Background: the forearm of a 220 kg robot joins the elbow to the wrist's roll reducer, while a 63.5 mm drive shaft turns inside it. Every kilogram here loads the shoulder.

Datum: the elbow's mounting face, z forward along the shaft.
- Elbow: recess 120 mm across and 5 mm deep; twelve M12 screws on a 150 mm circle, reaching 20 mm in.
- Reducer at z = 695: flange 238 mm, spigot 200 mm, twelve M10 on 219 mm. It needs a room 198 mm across and 39 mm deep.
- Shaft seals: 85 × 8 mm, from z = −4 to 4; 80 × 8 mm, from z = 629 to 637. Grease must stay out of the middle.
- A 10 mm gauge pin, 127 mm off the axis, enters the front face.
- M10 × 1 plugs: two into the reducer's room, opposite each other at z = 663, and one into the middle at z = 584.
- Two outside pads, 102 mm off the axis at z = 196 and 404, each with two M8 threads 24 mm apart.
- Peak loads: 12,250 N m bending, 3,700 N m twisting.
- 500 a year. The maker has a sand foundry.

Low mass far from the shoulder calls for aluminium, and a closed tube with a flange at each end suits a cored sand casting in A356. One core runs through and is held at both ends.

The slimmest ring is 164 mm outside and 140 mm inside, with a section modulus of about 203,000 mm³. The peak bending gives 12,250,000 / 203,000 = 60 MPa there, and the twist 9 MPa. Toward the elbow the tube widens to take the screw circle; at the front it opens into a bell for the reducer.

A cast bulkhead, 12 mm thick once faced, stands behind the reducer and carries the front seal, so grease stays in the bell. The rear spigot is 4 mm high, 1 mm less than its recess, so the flange faces meet first. A small ear beside the bell takes the gauge pin. Pilots and seal seats are machined from both ends.

The model, in CadQuery:

```python
"""Forearm tube. The elbow's mounting face, the brief's datum, lies at z = 272 here."""

import math
import cadquery as cq

PITCH = {8: 1.25, 10: 1.5, 12: 1.75}
STOCK, DRAFT = 4, 1.5  # on castings
LEAD_IN = 0.5
SLIP = 0.04
ZERO_PIN = 10  # a gauge pin through two reamed holes finds the zero of each axis
RAMP, RAMP_ANGLE = 2.5, 20  # its mouth is 0.7 wider than the O-ring that it squeezes in
PLUG = 10  # grease plugs, DIN 906 M10 x 1
R4_SPIGOT, R4_BACK, R4_PLANET = 200, 25, 10
R4_CASE_PCD, R4_CASE_COUNT, R4_CASE_SCREW = 219, 12, 10
CASE_PILOT = 12

GEARBOX_FRONT = 272
FOREARM_PILOT = 120
J4_FACE = 967
FOREARM_SKIN = [(100, GEARBOX_FRONT - 4 - STOCK), (99, 300, 100), (84, 450, 400), (82, 880, 40), (118, 922, 14), (119, J4_FACE + STOCK)]
FOREARM_ROOM = [(38, GEARBOX_FRONT - 4 - STOCK), (39, 286, 4), (58, 292, 6), (60, 312, 10), (80, 330, 20), (70, 450, 400), (70, 884, 20), (78, 896, 3), (34, 897), (34, 911), (95, 912, 8), (95, J4_FACE + STOCK)]
J4_SEAL, J4_SEAL_FACE = (60, 80, 8), 909
GEARBOX_SEAL = (68, 85, 8)
J4_ZERO = 127
FOREARM_EAR = [(-110, 925), (-110, J4_FACE + STOCK), (-J4_ZERO - 11, J4_FACE + STOCK), (-J4_ZERO - 11, 945, 3), (-120, 945)]
FOREARM_PLUGS = {"ZX": (0, 119, 935), "XZ": (0, -119, 935)}
FOREARM_VENT = (82, 18, 856)
FOREARM_PADS, FOREARM_PAD_TOP = (468, 676), 102
FOREARM_PAD = (46, 36)


def ring(pcd, count):
    """Points on a bolt circle; half a pitch off the first axis."""
    angles = [math.radians(180 / count + 360 * k / count) for k in range(count)]
    return [(pcd / 2 * math.cos(a), pcd / 2 * math.sin(a)) for a in angles]


def outline(corners):
    """A polygon in x and z; a third number rounds that corner."""
    path = cq.Workplane("XZ").moveTo(*corners[0][:2])
    for before, corner, after in zip(corners, corners[1:], corners[2:] + corners[:1]):
        p = cq.Vector(*corner[:2])
        if len(corner) == 2:
            path = path.lineTo(p.x, p.y)
            continue
        radius = corner[2]
        a = (cq.Vector(*before[:2]) - p).normalized()
        b = (cq.Vector(*after[:2]) - p).normalized()
        half = a.getAngle(b) / 2
        start = p + a * (radius / math.tan(half))
        middle = p + (a + b).normalized() * (radius / math.sin(half) - radius)
        end = p + b * (radius / math.tan(half))
        path = path.lineTo(start.x, start.y).threePointArc((middle.x, middle.y), (end.x, end.y))
    return path.close()


def spin(profile):
    """Revolves corners (radius, z) about z."""
    return outline(profile).revolve(360, (0, 0, 0), (0, 1, 0))


def tapped(body, place, points, size, length):
    """Blind threads, tapped one pitch and drilled three pitches deeper."""
    pitch = PITCH[size]
    core = round(size - pitch + 0.01, 1)
    for d, depth in ((size, length + pitch), (core, length + 3 * pitch)):
        body = body.copyWorkplane(place).pushPoints(points).hole(d, depth)
    return body


# the casting's skin
body = spin([(0, FOREARM_SKIN[0][1]), *FOREARM_SKIN, (0, FOREARM_SKIN[-1][1])])
for z in FOREARM_PADS:
    pad = (
        cq.Workplane("ZX", origin=(0, 70, z))
        .placeSketch(cq.Sketch().rect(FOREARM_PAD[1], FOREARM_PAD[0]).vertices().fillet(8))
        .extrude(FOREARM_PAD_TOP - 70, taper=3)
        .faces(">Y").edges().fillet(3)
    )
    # the foot of the pad, where it meets the tube
    foot = cq.selectors.BoxSelector((-24, 78, z - 19), (24, 86, z + 19))
    body = body.union(pad).edges(foot).fillet(6)
ear = outline(FOREARM_EAR).extrude(11, taper=DRAFT).mirror("XZ", union=True)
body = body.union(ear)

# its room
body = body.cut(spin([(0, FOREARM_ROOM[0][1]), *FOREARM_ROOM, (0, FOREARM_ROOM[-1][1])]))

# the gearbox's end: face, pilot and seal
end = GEARBOX_FRONT - 4
pilot, seal = FOREARM_PILOT / 2 - SLIP, GEARBOX_SEAL[1] / 2
body = body.cut(spin([
    (0, end + GEARBOX_SEAL[2]), (seal, end + GEARBOX_SEAL[2]),
    (seal, end + LEAD_IN), (seal + LEAD_IN, end),
    (pilot - LEAD_IN, end), (pilot, end + LEAD_IN),
    (pilot, GEARBOX_FRONT), (105, GEARBOX_FRONT),
    (105, end - STOCK), (0, end - STOCK),
]))
body = tapped(body, cq.Workplane("YX", origin=(0, 0, GEARBOX_FRONT)), ring(150, 12), 12, 24)

# the J4 end: seal, then room and pilot for the reducer's case, and its face
seal, spigot = J4_SEAL[1] / 2, R4_SPIGOT / 2
deep = J4_FACE - (R4_BACK + R4_PLANET + 4)
body = body.cut(spin([
    (0, J4_SEAL_FACE - J4_SEAL[2]), (seal, J4_SEAL_FACE - J4_SEAL[2]),
    (seal, J4_SEAL_FACE - LEAD_IN), (seal + LEAD_IN, J4_SEAL_FACE),
    (48, J4_SEAL_FACE), (48, deep),
    (spigot - 1, deep), (spigot - 1, J4_FACE - CASE_PILOT - 2),
    (spigot, J4_FACE - CASE_PILOT - 2), (spigot, J4_FACE - RAMP),
    (spigot + RAMP * math.tan(math.radians(RAMP_ANGLE)), J4_FACE),
    (142, J4_FACE), (142, J4_FACE + STOCK), (0, J4_FACE + STOCK),
]))
j4_face = cq.Workplane("XY", origin=(0, 0, J4_FACE))
body = tapped(body, j4_face, ring(R4_CASE_PCD, R4_CASE_COUNT), R4_CASE_SCREW, 2 * R4_CASE_SCREW)
body = body.copyWorkplane(j4_face).pushPoints([(-J4_ZERO, 0)]).hole(ZERO_PIN)

# grease plugs and vent
for plane, at in FOREARM_PLUGS.items():
    for d, depth in ((PLUG, 14), (PLUG - 1, 22)):
        body = body.copyWorkplane(cq.Workplane(plane, origin=at)).pushPoints([(0, 0)]).hole(d, depth)
body = body.copyWorkplane(cq.Workplane("YZ", origin=FOREARM_VENT)).pushPoints([(0, 0)]).hole(PLUG, 18)

# threads in the pads
body = tapped(body, cq.Workplane("ZX", origin=(0, FOREARM_PAD_TOP, 0)), [(z, x) for z in FOREARM_PADS for x in (-12, 12)], 8, 14)

result = body
```
